This is the front of a robot's lamp, which holds a clear pane and a light board in a round housing and closes it without screws; 10,000 a year. From the housing's mouth backward: the bore is 28.6 mm and narrows by 0.6° a side, the rim is about 32.6 mm across with a notch 7.8 mm wide and 1.7 deep at the bottom, and two ledges, above and below, have their edges 13 mm from the axis and their rear faces at 35.7 mm. Behind each ledge an opening for a barb, 6.6 mm wide and from 10.6 to 13.8 mm off the axis, runs out through the housing's back, which lies there at about 38.3 mm. The pane is 23.8 mm across, 21.6 over flats at top and bottom, and 7.5 deep, with a 1.6 mm board behind it; two ribs of the housing, left and right, press on the board at 11.6 mm. Children poke at it, and the renter must be able to open it.

The stack of pane and board is 9.1 mm deep and the housing presses at 11.6, so the pane's seat must lie 2.5 mm behind the mouth. A 1.4 mm face there holds it, with a window 19.4 mm wide cut straight 4.5 mm below the middle.

Behind the face a tube, 25 mm long and 28.4 mm outside, centres the part in the bore. Slots left and right let the housing's ribs through to the board. A 32 mm flange rests on the rim, and a key in the notch keeps the window upright.

Two hooks run back past the pane's flats to the ledges. They are free for the last 11 mm; with 1.5 mm of thickness and 0.55 mm to give, the strain is 1.5 × 1.5 × 0.55 / 121 = 1%. ABS takes that again and again. The barbs latch with 0.3 mm of play. Their faces are square, so a pull does not free them: they end level with the housing's back, and to open the lamp the renter presses both inward there with thin blades, for which the openings leave 0.8 mm.

It is moulded with two slides that free the barbs.

CAD program (build123d, mm):

```python
"""Lamp bezel. z = 0 is the housing's mouth; z runs forward, so depths behind it are negative, and y points up.

The barrel is the housing, and the lens is the pane.
"""

import math
from build123d import *

LEAD_IN = 0.4
DRAFT = 0.6
BARB, BARB_L = 0.5, 2.2  # of the snap hooks
LATCH_PLAY = 0.3  # behind a barb, so that it latches at any moulded size
LAMP_L = 38.5
LAMP_BORE = 28.6
BEZEL_D, BEZEL_T, BEZEL_OPENING, BEZEL_SEAT, BEZEL_TUBE = 32, 2, 22.6, 24.2, 25
WINDOW_D, WINDOW_SILL, LENS_Z, LENS_L, KEY_W = 19.4, 4.5, -2.5, 7.5, 7.5
LAMP_BOARD_FLAT = 21.6
DOWN = (Align.CENTER, Align.CENTER, Align.MAX)
SIDES = (-1, 1)  # left, right


def lean(height, angle=DRAFT):
    return height * math.tan(math.radians(angle))


def rib(length, thickness, height):
    """A drafted rib on z = 0; length and thickness are those of its top."""
    with BuildPart() as part:
        with BuildSketch():
            Rectangle(length + 2 * lean(height), thickness + 2 * lean(height))
        extrude(amount=height, taper=DRAFT)
    return part.part


def snap_hook(inner, outer, root, catch, width=6):
    """An arm along -z between y = inner and outer; its barb points outward and bears at z = catch."""
    with BuildPart() as hook:
        with BuildSketch(Plane.YZ):
            Polygon((inner - lean(root - catch), root), (inner, catch), (inner, catch - BARB_L), (outer - 0.3, catch - BARB_L),
                    (outer + BARB + 0.15, catch - 0.4), (outer + BARB + 0.15, catch), (outer, catch), (outer, root), align=None)
        extrude(amount=width / 2, both=True)
    return hook.part


LAMP_FLOOR = 2.2 - LAMP_L
LAMP_HOOK = (LAMP_BOARD_FLAT / 2 + 0.6, LAMP_BOARD_FLAT / 2 + 2.1)  # inner and outer face of the bezel's hooks
LAMP_CATCH = LAMP_FLOOR + 0.6  # of the ledges for the hooks, whose barbs end level with the barrel's back

tube, seat = LAMP_BORE / 2 - 0.1, BEZEL_SEAT / 2
with BuildPart() as bezel:
    with BuildSketch(Plane.YZ):
        Polygon((0, LENS_Z), (seat, LENS_Z), (seat + lean(BEZEL_TUBE + LENS_Z), -BEZEL_TUBE), (tube - lean(BEZEL_TUBE) - LEAD_IN, -BEZEL_TUBE),
                (tube - lean(BEZEL_TUBE), LEAD_IN - BEZEL_TUBE), (tube, 0), (BEZEL_D / 2, 0), (BEZEL_D / 2, BEZEL_T - 0.3), (BEZEL_D / 2 - 0.3, BEZEL_T),
                (BEZEL_OPENING / 2, BEZEL_T), (BEZEL_OPENING / 2 - 0.1, LENS_Z + 1.4), (0, LENS_Z + 1.4), align=None)
    revolve(axis=Axis.Z)
    with BuildSketch():
        Circle(WINDOW_D / 2)
        with Locations((0, -WINDOW_SILL)):
            Rectangle(WINDOW_D, WINDOW_D, align=(Align.CENTER, Align.MAX), mode=Mode.SUBTRACT)
    extrude(amount=LENS_Z, mode=Mode.SUBTRACT)
    with Locations(*[(side * seat, 0, -BEZEL_TUBE) for side in SIDES]):  # slots for the barrel's ribs and the stub of the lens's gate
        add(rib(8, 4, BEZEL_TUBE + LENS_Z - LENS_L + 2), mode=Mode.SUBTRACT)
    with Locations((0, -tube - 1, 0)):  # key
        Box(KEY_W, 3.4, 1.5, align=DOWN)
    with PolarLocations(0, 2):
        add(snap_hook(*LAMP_HOOK, LENS_Z, LAMP_CATCH - LATCH_PLAY))

result = bezel.part
```
